- Job: the lid over the back-up cell of a machine actuator. Fitters open it on the machine, and it must seal again to IP54.
- Datum: output axis, y up, z forward from the actuator's rear face.
- Rear cover: seam at z 9.2, where the outside is 47.8 mm wide, from y 6.3 down to a bowed underside (R75) at y −26.3. The cover's spigot reaches back to z 4.7, its face 1.9 mm under the skin, with a 1.2 mm O-ring.
- Above the lid the cover reaches back to z 0, with its ledge at y 6.65. The inside corner between ledge and seam is rounded to 0.9 mm.
- Four bosses of the cover end at z 4, at (±17, −17) and (±17, −0.6), with 1.7 mm pilot holes.
- Cell: 24.5 mm across, centred at (0, −10), rear face at z 3. A spring contact pushes it rearward with up to 1.4 N.
- Nothing may stand out behind z 0.
- 2,000 a year.

A lid that is opened in the field needs a seal that survives it, so the O-ring works radially on the spigot and doesn't depend on how hard the screws are pulled. Its bed lies 1 mm under the skin and squeezes the 1.2 mm cord to 0.9 mm. An 18° lead-in at the rim guides it on.

The cap is moulded in PA6-GF30 with 1.8 mm walls and 1° of draft outside. A ring on the floor, 16 mm across with a 1 mm wall, rises to z 3 and holds the cell against its contact.

Four wells end at z 4, face to face with the cover's bosses, so tightening doesn't bend the lid. The head seats lie 2.3 mm deep: a 0.5 mm sealing washer and a 1.8 mm screw head fill that exactly and end flush.

With smooth flanks the lid would have nothing to take it off by. The dry O-ring holds it with roughly 70 N (138 mm of cord at about 1 N/mm, friction 0.5), and a screwdriver in the 0.25 mm seam would spoil the thin rim that leads the O-ring in. So each flank has a thumb lug level with the rim, 10 mm wide, 1 mm thick and standing 1.5 mm out. Once the screws are out, two thumbs slide back along the cover's flanks and push the lid off with about 35 N each. Even at a lug's tip that bends its root with only 32 MPa (35 N x 1.5 mm over 1.67 mm³), where damp PA6-GF30 bears about 100 MPa. The lid is 50.8 mm wide over the lugs. They stand beside the lead-in and not the O-ring's bed, which a sink mark could make leak.

The part in CadQuery (millimetres):

```python
"""Battery cap."""

import math
import cadquery as cq

HALF = 24  # half the width at the cover seam
BELLY, BELLY_R = 26.4, 75  # bowed underside: depth below the axis, radius
EDGE_R, END_BREAK = 2.5, 0.3
CAP_SEAM, CAP_TOP = 9.2, 6.4
COVER_SEAM = 16
COVER_DRAFT, CORE_DRAFT = 1, 0.6
SEAM_GAP = 0.25
WALL = 1.8
LIP, GLAND_L = 1, 1.7
LEAD_IN, LEAD_ANGLE, LEAD_R = 1, 18, 1  # ISO 3601-2 lead-in on rim and spigot: deeper than the squeeze, and rounded into the seat
RING_STOP = 1
REBATE = RING_STOP + GLAND_L - SEAM_GAP
GLAND_R = 3.3
INNER_R, FLOOR_R = 1.8, 0.6
CAP_EASE = 0.2
THUMB_W, THUMB_T, THUMB_OUT, THUMB_R = 10, 1, 1.5, 1  # lugs that the cap is pushed off by; no thicker than the lead-in is deep
PASS_D = 2.5
HEAD_SEAT, HEAD_ROOM_D, HEAD_BOSS_D, HEAD_BOSS_END = 2.3, 4.6, 6.4, 4
RIB = 1
LOGIC_AT = 11.9
CAP_SCREWS = [(x, y) for x in (-17, 17) for y in (-17, -0.6)]
CELL_Y = -10
CELL_H = 7.7
CELL_GAP = 1.2
CELL_REST_D = 16
CELL_AT = LOGIC_AT - CELL_GAP - CELL_H


def slope(degrees):
    return math.tan(math.radians(degrees))


def skin(station):
    """How far the draft has drawn the skin in from its widest section."""
    return (COVER_SEAM - station) * slope(COVER_DRAFT)


def outline(inset, top, radius=EDGE_R, square_top=False):
    """The housing's section: flat flanks and top over a bowed underside."""
    half, bow = HALF - inset, BELLY_R - inset
    foot = BELLY_R - BELLY - math.sqrt(bow**2 - half**2)
    section = (
        cq.Workplane("XY")
        .moveTo(-half, foot)
        .lineTo(-half, top - inset)
        .lineTo(half, top - inset)
        .lineTo(half, foot)
        .threePointArc((0, inset - BELLY), (-half, foot))
        .wire()
        .val()
    )
    corners = sorted(section.Vertices(), key=lambda v: v.Y)
    return section.fillet2D(radius, corners[: 2 if square_top else 4])


def sleeve(sections, top, radius=EDGE_R, square_top=False):
    """A drafted length of housing through (station, inset) sections."""
    wires = [outline(inset, top, radius, square_top).moved(cq.Location((0, 0, at))) for at, inset in sections]
    return cq.Workplane(obj=cq.Solid.makeLoft(wires, True))


def hollow(sections, top):
    """A drafted room from its mouth to its floor, which meets the walls in a radius."""
    return sleeve(sections, top, INNER_R).faces("<Z").edges().fillet(FLOOR_R)


def under_skin(depth, *stations):
    return [(at, skin(at) + depth) for at in stations]


def rebate(rim, top):
    """The O-ring's seat inside a rim, with its lead-in, rounded where the two meet."""
    crease = rim - LEAD_IN
    sections = under_skin(LIP - LEAD_IN * slope(LEAD_ANGLE), rim) + under_skin(LIP, crease, rim - REBATE)
    return (
        sleeve(sections, top, GLAND_R)
        .edges()
        .filter(lambda e: abs(e.Center().z - crease) < 0.01)
        .fillet(LEAD_R)
    )


def posts(places, d, root, tip, draft=CORE_DRAFT):
    """Drafted bosses or core pins, d across at the tip."""
    root_d = d + 2 * abs(tip - root) * slope(draft)
    return (
        cq.Workplane("XY", origin=(0, 0, root))
        .pushPoints(places)
        .circle(root_d / 2)
        .extrude(tip - root, taper=draft)
    )


def bores(places, d, z0, z1):
    return cq.Workplane("XY", origin=(0, 0, z0)).pushPoints(places).circle(d / 2).extrude(z1 - z0)


rim_at = CAP_SEAM - SEAM_GAP

# A thumb lug on each flank: the ends of one bar, whose middle goes with the room for the cell
thumb_bar = (
    cq.Workplane("XY", origin=(0, CELL_Y, rim_at))
    .sketch()
    .rect(2 * (HALF - skin(rim_at) + THUMB_OUT), THUMB_W)
    .vertices()
    .fillet(THUMB_R)
    .finalize()
    .extrude(-THUMB_T, taper=COVER_DRAFT)
)

# The rim clears the cover's round corner
ease = (
    cq.Workplane("XY")
    .box(2 * (HALF - LIP + SEAM_GAP), CAP_EASE * math.sqrt(2), CAP_EASE * math.sqrt(2))
    .rotate((0, 0, 0), (1, 0, 0), 45)
    .translate((0, CAP_TOP - skin(rim_at), rim_at))
)

cap = (
    sleeve(under_skin(END_BREAK, 0) + under_skin(0, END_BREAK, rim_at), CAP_TOP, square_top=True)
    .union(thumb_bar)
    # Room for the cell with the ring that holds it down, and four screw wells
    .cut(hollow(under_skin(WALL, rim_at, WALL), CAP_TOP))
    .cut(rebate(rim_at, CAP_TOP))
    .cut(ease)
    .union(posts([(0, CELL_Y)], CELL_REST_D, WALL, CELL_AT))
    .cut(posts([(0, CELL_Y)], CELL_REST_D - 2 * RIB, CELL_AT, WALL))
    .union(posts(CAP_SCREWS, HEAD_BOSS_D, WALL, HEAD_BOSS_END))
    .cut(bores(CAP_SCREWS, HEAD_ROOM_D, 0, HEAD_SEAT))
    .cut(bores(CAP_SCREWS, PASS_D, HEAD_SEAT, HEAD_BOSS_END))
)

result = cap
```
